- The fixed half of a door latch: it catches a turning tongue, draws the door in against its gasket and holds it.
- Datum: the post's front face, and the height of the latch pivot. The pivot is 28.5 to the left of the part's centre line.
- Post face: 16 wide, with two M4 threads 18.5 above and below the datum, for countersunk screws.
- Tongue: 12 wide, reaching 33 from the pivot. It comes down from above and ends level. Shut, it lies between 5.8 and 10.3 out from the part's seat.
- When latching starts, the door may stand 3 further out. The tongue's own lead-in finds 0.8 of that.
- Loads: 100 N outward from the gasket; about 200 N downward when the handle is forced.
- Must conduct to the foil beneath it. Annual need: 2,000.

The tongue arrives from above, so the hook is open at the top and closed below. Its floor, 6 mm under the pivot's height, stops the tongue when it is level.

The inner face does the pulling. From the mouth it slopes 2.4 mm in 12, about 11 degrees, and with the tongue's 0.8 that covers a door standing 3 mm off. The last 4 mm is a flat land, so the gasket's push has no slope on which to turn the lever back.

Forced down with 200 N, the tongue bends the 3.5 mm foot below the floor. The force acts 3.6 mm above the base plate: 720 N mm on a 15 mm width is about 24 MPa.

Zinc die casting gives the ramp, the land and two countersunk seats in one shot. The slot runs right through sideways, so a single slide in the die forms it. The plate is 15 x 50 mm and 4.5 thick. Chrome plating resists the rubbing and conducts.

CAD program (build123d, mm):

```python
"""Keeper."""

from math import radians, tan
from build123d import *

M4_CLEAR = 4.5
SEAT_D = {3: 6.5, 4: 9.2}
STEEL_T = 0.91
TAPE_T = 0.1
DRAFT = 2
CAST_R = 0.5
BASE_T = 5
TONGUE_W = 12
TONGUE_T = 4.5
KEEPER_W, KEEPER_H, KEEPER_T, KEEPER_SCREW = 15, 50, 4.5, 18.5
HOOK_H, HOOK_FOOT, HOOK_TOP, HOOK_RAMP, HOOK_LEAD = 14.2, -9.5, 10, 12, 2.4


def span(x0, x1, y0, y1, r=0):
    """A rectangle between its limits."""
    with BuildSketch(mode=Mode.PRIVATE) as s, Locations(((x0 + x1) / 2, (y0 + y1) / 2)):
        RectangleRounded(abs(x1 - x0), abs(y1 - y0), r) if r else Rectangle(abs(x1 - x0), abs(y1 - y0))
    return s.sketch


def screw_seats(top, pitch):
    """Two cast holes for DIN 965 M4 countersunk screws, with draft."""
    r, lean = M4_CLEAR / 2, tan(radians(DRAFT))
    with BuildPart(mode=Mode.PRIVATE) as p:
        with BuildSketch(Plane.XZ):
            neck = top - (SEAT_D[4] / 2 - r)
            Polygon((0, 0), (r - neck * lean, 0), (r, neck), (SEAT_D[4] / 2, top), (0, top), align=None)
        revolve(axis=Axis.Z)
    return [Pos(0, y) * p.part for y in (pitch, -pitch)]


def keeper_slot(length=KEEPER_W):
    """The room for the tongue: a floor that stops it, a land that holds it, and a ramp that draws the door in."""
    land, floor = STEEL_T + BASE_T + TONGUE_T - TAPE_T, -TONGUE_W / 2
    with BuildPart(mode=Mode.PRIVATE) as p:
        with BuildSketch(Plane.YZ.offset(-KEEPER_W / 2)) as s:
            Polygon((floor, KEEPER_T), (HOOK_TOP, KEEPER_T), (HOOK_TOP, land + HOOK_LEAD), (HOOK_TOP - HOOK_RAMP, land), (floor, land), align=None)
            fillet(s.vertices().group_by(Axis.X)[0], CAST_R)
        extrude(amount=length, taper=-1)
    return p.part


with BuildPart() as p:
    with BuildSketch():
        RectangleRounded(KEEPER_W, KEEPER_H, 1.5)
    extrude(amount=KEEPER_T, taper=DRAFT / 2)
    fillet(p.edges().group_by(Axis.Z)[-1], 0.5)
    with BuildSketch():
        add(span(-KEEPER_W / 2, KEEPER_W / 2, HOOK_FOOT, HOOK_TOP))
    extrude(amount=HOOK_H, taper=DRAFT / 2)
    fillet(p.edges().group_by(Axis.Z)[-1], 0.6)
    add([keeper_slot(), *screw_seats(KEEPER_T, KEEPER_SCREW)], mode=Mode.SUBTRACT)

result = p.part
```
